A mower's floating shell snaps onto four rubber posts, and this part is the shell's half of one joint. Take the ball's centre as the datum. The ball is 10 mm across, of 70 Shore rubber; its neck is 6.4 mm wide 3.8 mm below the centre, and the post widens to 13 mm by 12 mm below, and a cap holds it from 18 mm below at the front posts and 24 mm at the rear ones. The shell offers two screw bosses, 14.5 mm either side, ending 2.5 mm below the centre, for 2.9 mm screws from below. It also has its own stop for the top of the ball, 5 mm above. The joint must tilt as the post bends through 5 mm, go on by a push of the hand, and hold about 19 N if someone lifts the mower by its shell. Outdoors; 80,000 yearly.

The ball is soft, so the socket can be rigid and the rubber does the snapping. I mould it in acetal, on which the ball turns without squeaking or sticking.

The tilt sets the size of the ball. A front post bent by 5 mm leans about 24 degrees at its top if it is reckoned as an even bar (1.5 x 5 / 18 = 0.42 rad). Being thinner toward the ball, it leans more: with the 13 mm ball chosen below, about 29 degrees in bending (5 x the sum of x/d^4 over the sum of x^2/d^4 from the neck to the cap, with x the depth below the centre and d the width in units of 13 mm: 5 x 319 / 3146 = 0.51 rad). Round the 10 mm ball, a mouth of 10 mm would let the neck tilt by only about 10 degrees, and the neck would run against its rim well before the end of the travel; a 12 mm ball in a mouth of 15 mm would give 26. So I ask the post's designer for a ball of 13 mm, with the neck still 6.4 mm wide where it leaves the ball, then 5.7 mm below the centre, and the shell's designer for a stop 1.5 mm higher, 6.5 mm above the centre. Such a ball is no wider than the post, so the post's cap still goes over it. Both changes must be settled before this socket is made: the present 10 mm ball would drop straight through its 11.4 mm throat, and the joint would hold nothing when the mower is lifted by its shell.

The bore is 13.2 mm at that ball's middle, and the throat below it 11.4 mm, so the ball is squeezed by 0.8 mm all round on its way in or out. Whether that holds 19 N depends on the rubber and is to be tested. Under the throat the mouth flares to 17 mm, which leads the ball in and lets the neck tilt by 30 degrees. It is only 1 degree more than the reckoned lean, so whether it is enough must be measured on a post bent by 5 mm before the moulds are cut.

The shell already stops the ball's top, so the socket needs no roof. With the bore open at both ends, two core pins meet in the throat, and the snap needs no undercut.

The barrel is 20 mm across at the mouth and narrows to 18.2 mm at the top, which leaves a wall of 2.9 mm at the ball's middle and about 2.5 mm at the top. The flange is 2.5 mm thick, 37 x 10 mm, and lies against the bosses 2.5 mm below the centre, with 3.3 mm holes for the screws.

The part in FreeCAD (millimetres):

```python
"""Ball socket."""

import math
import FreeCAD as App
import Part
from FreeCAD import Vector

POST_PITCH = 29
UP = Vector(0, 0, 1)


def tan(degrees):
    return math.tan(math.radians(degrees))


def plan(length, width, radius, z):
    """A rectangular outline at z, rounded by radius."""
    x, y = length / 2 - radius, width / 2 - radius
    corners = [(x, y, 0), (-x, y, 90), (-x, -y, 180), (x, -y, 270)]
    arcs = [Part.makeCircle(radius, Vector(a, b, z), UP, start, start + 90) for a, b, start in corners]
    edges = []
    for here, after in zip(arcs, arcs[1:] + arcs[:1]):
        edges += [here, Part.makeLine(here.valueAt(here.LastParameter), after.valueAt(after.FirstParameter))]
    return Part.Wire(edges)


def block(length, width, z0, z1, draft, radius):
    """The outline at z0, extruded to z1. It narrows on the way by draft degrees."""
    inset = abs(z1 - z0) * tan(draft)
    top = plan(length - 2 * inset, width - 2 * inset, radius - inset, z1)
    return Part.makeLoft([plan(length, width, radius, z0), top], True, True)


def turned(profile):
    """A profile of (r, z) corners revolved about z."""
    points = [Vector(r, 0, z) for r, z in profile]
    return Part.Face(Part.makePolygon(points + points[:1])).revolve(Vector(0, 0, 0), UP, 360)


socket = block(POST_PITCH + 8, 10, -5, -2.5, 1, 4)
socket = socket.fuse(Part.makeCone(10, 9.1, 8, Vector(0, 0, -5))).removeSplitter()

# for a ball of 13; the mouth and the short throat let its neck tilt by 30 degrees
socket = socket.cut(turned([(0, -5), (8.5, -5), (5.7, -3.35), (5.7, -3.15), (6.55, -1.6), (6.65, 3), (0, 3)]))

for x in (POST_PITCH / 2, -POST_PITCH / 2):
    socket = socket.cut(Part.makeCylinder(1.65, 10, Vector(x, 0, -6)))

result = socket.removeSplitter()
Part.show(result)
```
